A satellite's pointing unit weighs 1.2 kg and needs a floor that closes its case and carries one reaction wheel and a star tracker. Taking the centre of the floor's top face as datum, the case stands on that face with M3 threads at (-42.86, 36.2), (-42.86, -37.47) and (42.86, ±40). The wheel's mount has a 13.92 mm pilot, 1.5 mm long, at (1, -15), and three M2.5 threads evenly spaced on a 15.5 mm radius, one of them straight toward -y. The tracker has M2.5 threads at (-30.5, 5) and (-18.5, 19). Side walls of the satellite, 92 mm apart in y, send M2.5 screws in at x ±30, 3.5 mm below the top face; the wall at +y also has 2 mm dowels at x ±20. A battery case lies 7 mm below the top face, and 97 mm is free in x. The launch load is 240 N; the unit's top is held separately. Yearly need: two.

All neighbours meet at one plate, so the floor is a single milled piece of 6061-T6, 95 x 92 mm. The 92 mm fills the space between the walls, which clamp on its edges.

It is 6.5 mm thick. That leaves 0.5 mm to the battery case and puts the side threads near mid-thickness, with 1.75 mm of metal below them. Even if the four side screws take all 240 N, that is 60 N each, or 60 / 3.4 mm² = 18 MPa.

Case, wheel and tracker are all screwed from below with countersunk heads, since only 0.5 mm is free there. The wheel's seat is a reamed 14 mm bore through the plate, cut in the same holding as its screw holes; the 13.92 mm pilot centres the mount in it.

Two dowel holes of 2.05 mm, 3.5 mm deep and with a small lead-in, place the unit on the +y wall before its screws are tightened. They and the side threads are drilled in a jig. The plate is anodised.

CAD program (CadQuery, mm):

```python
"""Attitude base."""

import cadquery as cq

PITCH = {1.6: 0.35, 2: 0.4, 2.5: 0.45, 3: 0.5, 12: 1.5}
CLEAR = {1.6: 1.8, 2: 2.4, 2.5: 2.9, 3: 3.4}
SUNK_HEAD = 2.24  # ISO 10642, times the thread
DOWEL_HOLE = 2.05
DOWEL_DEPTH = 3.5
DOWEL_FROM = 20
DEPTH = 100
RECESS = 1
WEB = 3
INNER = DEPTH / 2 - RECESS - WEB
LEVELS = (17.5, 106.5, 125.5, 215, 234, 323)  # heights in the satellite of its side walls' screw rows; this plate takes the third
FIX = 30
RODS = ((-42.86, 36.2), (-42.86, -37.47), (42.86, 40), (42.86, -40))  # PC/104
RING_T = 6
UNIT_L = 95
BASE_T = 6.5
BASE_Z = LEVELS[2] - RING_T / 2 + BASE_T
WHEEL_Z_AT = (1, -15)
TRACKER_X = -24.5
TRACKER_SCREWS = ((TRACKER_X - 6, 5), (TRACKER_X + 6, 19))
PILOT_D = 14
MOUNT_SCREW_R = 15.5
BOTH = (-1, 1)


def underside(body, at=(0, 0)):
    """Workplane on the bottom face, looking down: its y runs along -Y."""
    return body.faces("<Z").workplane(origin=(*at, -BASE_T))


def countersunk(places, m):
    return places.cskHole(CLEAR[m], SUNK_HEAD * m, 90)


def turned(points):
    """Cutter for a hole that enters along -Y at the origin."""
    return cq.Workplane("XY").polyline(points).close().revolve(360, (0, 0, 0), (0, 1, 0))


def tapped(m, depth):
    core = m - PITCH[m]
    drill_depth = depth + 2 * PITCH[m]
    return turned([
        (0, 0),
        (m / 2, 0),
        (m / 2, -depth),
        (core / 2, -depth),
        (core / 2, -drill_depth),
        (0, -drill_depth - 0.3 * core),
    ])


def dowel_hole(depth=DOWEL_DEPTH):
    return turned([
        (0, 0),
        (DOWEL_HOLE / 2 + 0.3, 0),
        (DOWEL_HOLE / 2, -0.3),
        (DOWEL_HOLE / 2, -depth),
        (0, -depth - 0.3 * DOWEL_HOLE),
    ])


base = cq.Workplane("XY").rect(UNIT_L, 2 * INNER).extrude(-BASE_T).edges("|Z").fillet(1)

base = countersunk(underside(base).pushPoints([(x, -y) for x, y in RODS]), 3)
base = countersunk(underside(base).pushPoints([(x, -y) for x, y in TRACKER_SCREWS]), 2.5)

# wheel seat
base = underside(base, WHEEL_Z_AT).hole(PILOT_D)
base = countersunk(underside(base, WHEEL_Z_AT).polarArray(MOUNT_SCREW_R, 90, 360, 3), 2.5)

# side walls' screws and dowels
screw = tapped(2.5, 6)
dowel = dowel_hole()
row_z = LEVELS[2] - BASE_Z
for s in BOTH:
    hole = screw.translate((s * FIX, INNER, row_z))
    base = base.cut(hole).cut(hole.mirror("XZ"))
    base = base.cut(dowel.translate((s * DOWEL_FROM, INNER, row_z)))

result = base
```
